Two camera housings, one on each side of a robot's head, tilt together on this part through 120 degrees. 200 a year.

Datum: middle of the head on the tilt axis; left positive. All bores are 25.
- Bearings: inner faces at ±40, 7 wide. Seal lips run between ±61 and ±69.
- Right: an encoder ring from -12 to -20, then a driven wheel to -40.
- Left: a wave washer, 1.2 as fitted, ending at 20, then a stop arm to 40. Wheel and arm take 8 × 7 × 18 keys.
- Camera hubs from ±70 to ±88, each with two opposed M4 cone-point screws at ±74.
- Leads of 4, 3.5 and 3 mm enter from above in the middle and leave at both ends, through plugs made for a 14 bore.
- Load: 200 N on one camera, 130 from the axis and 90 beyond the bearing.
- Rain reaches it outside the seals.

Seal lips run on the bare surface in the weather, so the shaft is 303 stainless, turned from bar. It is 180 long and 25 across, with a 14 bore for the leads.

Only a collar of 28.5, from -12 to 18.8, is thicker. It is the shoulder for the encoder ring on one side and the washer on the other, so everything slides on from both ends. A slot 24 × 11 in the collar's top lets the leads in. They bend over its edges at every tilt, and sharp edges would cut into their jackets, so the slot is rounded to 1 mm, outside and in the bore.

The push twists the shaft with 200 × 0.13 = 26 N m. The thinnest place is under the keys, where 4 mm deep seats leave 1.5 mm of wall; there the shear is about 30 MPa. Bending at the bearing, 18 N m, adds 13 MPa.

Four conical seats, 2.2 deep, take the hubs' screws. The cones locate the cameras without play, which a screw on a plain shaft would lose after a few knocks.

The part in build123d (millimetres):

```python
"""Tilt shaft. The origin is the middle of the head; z runs along the shaft to the left, and x points down when the cameras are level.

The slot for the leads therefore opens toward -x. UP, REAR and FRONT only name the program's own +z, +x and -x.
"""

import math
from build123d import *

HEAD = (186, 136, 186)
HEAD_PLATE = 6
SLEEVE_IN = 22
WHEEL_L = 20
ENCODER_L = 8
KEY = (18, 8, 7)
SHAFT_BORE = 14
TILT_END, COLLAR_D, CABLE_SLOT, DIMPLE = 90, 28.5, (-4, 24, 11), 2.2
SLOT_EDGE_R = 1  # the leads bend over the slot's edges
WAVE = (25.3, 35, 0.4, 1.2)  # wave washer: bore, outside, sheet, and its height as fitted (2.1 when free)
CAMERA_Y = 134
CAMERA_W = 112
HUB_T = 8
SUNK = (Align.CENTER, Align.CENTER, Align.MAX)
UP = (0, 0, 1)
REAR = (1, 0, 0)
FRONT = (-1, 0, 0)


def rounded(points):
    """A polygon of (x, y) or (x, y, corner radius)."""
    face = Face(Wire.make_polygon([(p[0], p[1], 0) for p in points]))
    for p in points:
        if len(p) > 2 and p[2] > 0:
            face = face.fillet_2d(p[2], [min(face.vertices(), key=lambda v: math.dist((v.X, v.Y), p[:2]))])
    return face if face.normal_at().Z > 0 else -face


def chamfered(points):
    """A closed outline of (r, z) or (r, z, chamfer), with the chamfers cut."""
    out = []
    for before, p, after in zip(points[-1:] + points, points, points[1:] + points[:1]):
        out += [tuple(p[i] + (q[i] - p[i]) * p[2] / math.dist(p[:2], q[:2]) for i in (0, 1)) for q in (before, after)] if len(p) > 2 else [p]
    return out


def turned(profile):
    with BuildPart() as body:
        with BuildSketch(Plane.XZ):
            add(rounded(chamfered(profile)))
        revolve(axis=Axis.Z)
    return body.part


def facing(point, normal=(0, 0, 1), x=None):
    """A place on a face, with z pointing out of it."""
    return Plane(point, x_dir=x, z_dir=normal).location


def keyseat(place):
    """A shaft's seat for the 8 x 7 key; the place lies on the shaft's surface, with x along it."""
    with BuildSketch(Plane(place)) as seat:
        SlotOverall(KEY[0], KEY[1])
    extrude(seat.sketch, amount=-4, mode=Mode.SUBTRACT)


HEAD_INSIDE = HEAD[1] / 2 - HEAD_PLATE
TILT_SEAT = HEAD_INSIDE - SLEEVE_IN
COLLAR = (WHEEL_L + ENCODER_L - TILT_SEAT, TILT_SEAT - WHEEL_L - WAVE[3])
HUB_Y = CAMERA_Y - CAMERA_W / 2 - HUB_T
TILT_SHAFT_PROFILE = [(SHAFT_BORE / 2, -TILT_END, 1), (12.5, -TILT_END, 1), (12.5, COLLAR[0]), (COLLAR_D / 2, COLLAR[0], 0.3), (COLLAR_D / 2, COLLAR[1], 0.3),
                      (12.5, COLLAR[1]), (12.5, TILT_END, 1), (SHAFT_BORE / 2, TILT_END, 1)]
TILT_KEYS = [facing((12.5, 0, way * (TILT_SEAT - WHEEL_L / 2)), REAR, UP) for way in (-1, 1)]
DIMPLES = [facing((way * 12.5, 0, end * (HUB_Y + HUB_T / 2)), (way, 0, 0)) for way in (-1, 1) for end in (-1, 1)]

with BuildPart() as shaft:
    add(turned(TILT_SHAFT_PROFILE))
    for at in TILT_KEYS:
        keyseat(at)
    with BuildSketch(Plane(facing((0, 0, -CABLE_SLOT[0]), FRONT, UP))):
        SlotOverall(*CABLE_SLOT[1:])
    extrude(amount=COLLAR_D, mode=Mode.SUBTRACT)
    # the slot's two rims, on the collar and in the bore, without the short edges that join them
    fillet([e for e in shaft.edges() if (c := e.center()).X < 0 and abs(c.Z + CABLE_SLOT[0]) < CABLE_SLOT[1] / 2 + 0.1
            and not SHAFT_BORE / 2 + 0.1 < math.hypot(c.X, c.Y) < COLLAR_D / 2 - 0.1], SLOT_EDGE_R)
    with Locations(*DIMPLES):
        Cone(0, DIMPLE, DIMPLE, align=SUNK, mode=Mode.SUBTRACT)  # the cone points of the hubs' set screws seat here without play

result = shaft.part
```
